- Joins a hot air blower's holder to the end of its swing shaft, and lets the nozzle's height be set by turning the holder on the shaft.
- Shaft end: stainless, with a 14 mm spigot, 5 mm long. Beyond it stands an 8 mm pilot, 5 mm long, on which the holder turns.
- Holder: a flat aluminium face with two M5 threads, 19 mm from the shaft's axis, at 0 and 100 degrees. It must turn at least 3 degrees each way and then lock.
- An M4 jack screw in the holder pushes at right angles to the 0 degree line, 15 mm out. In mid-setting its tip is 8.25 mm from that line.
- Room in the holder: 28 mm from the axis along the 0 degree line, 13.3 mm to a flat wall on the opposite side.
- The blower's weight makes 0.85 N m about the shaft.
- 1,000 a year, outdoors.

The two screws are only 100 degrees apart, so a full disc would be mostly waste and would not fit the room. The flange is a 24 mm round with two lugs, laser-cut from 5 mm stainless 304. That matches the spigot's length and lets it be welded to the shaft. The 14 mm bore is reamed, so the flange sits true before welding.

Each lug has a slot 8 mm long across its radius. An M5 screw can move 1.5 mm each way in it, which at 19 mm is 4.5 degrees. One way the second lug's corner meets the holder's wall first, at about 4.2 degrees, which is still more than the 3 needed.

The lugs are 16.5 mm wide, so the flank of the first lies 8.25 mm from its centre line and is the jack screw's stop. The blower's 0.85 N m at 15 mm loads it with 57 N. The lugs end 26 mm from the axis, inside the 28 mm of room.

The part in CadQuery (millimetres):

```python
"""Shaft flange, drawn in the blower's axes.

The shaft's axis runs along x through PIVOT, which lies in the holder's face; the 0 degree line runs along y.
"""

import cadquery as cq

CLEAR = {2: 2.4, 3: 3.4, 4: 4.5, 5: 5.5, 6: 6.6, 8: 9}  # ISO 273 clearance holes

SHAFT_Y = 241
SHAFT_Z = 191
SHAFT_X = 44
BLOWER_X, BLOWER_Y, BLOWER_Z, BLOWER_ANGLE = -15, 217, 151, 32
BLOWER = cq.Location((BLOWER_X, BLOWER_Y, BLOWER_Z), (BLOWER_ANGLE - 90, 0, 0))
PIVOT = (BLOWER.inverse * cq.Location((SHAFT_X, SHAFT_Y, SHAFT_Z))).toTuple()[0]
SET_ANGLES, SET_R = (0, 100), 19  # the two screws that lock the nozzle's height
LUG_W = 16.5


flange = cq.Workplane("YZ", origin=PIVOT).circle(12).extrude(5)
for angle in SET_ANGLES:
    across = cq.Workplane("YZ", origin=PIVOT).transformed(rotate=(0, 0, angle))
    lug = across.center(SET_R - 6, 0).rect(26, LUG_W).extrude(5).edges("|X").fillet(5)
    slot = (
        cq.Workplane("YZ", origin=PIVOT)
        .transformed(rotate=(0, 0, angle))
        .center(SET_R, 0)
        .slot2D(8, CLEAR[5], 90)
        .extrude(5)
    )
    flange = flange.union(lug).cut(slot)
flange = flange.cut(cq.Workplane("YZ", origin=PIVOT).circle(7).extrude(5))  # H7

result = flange
```
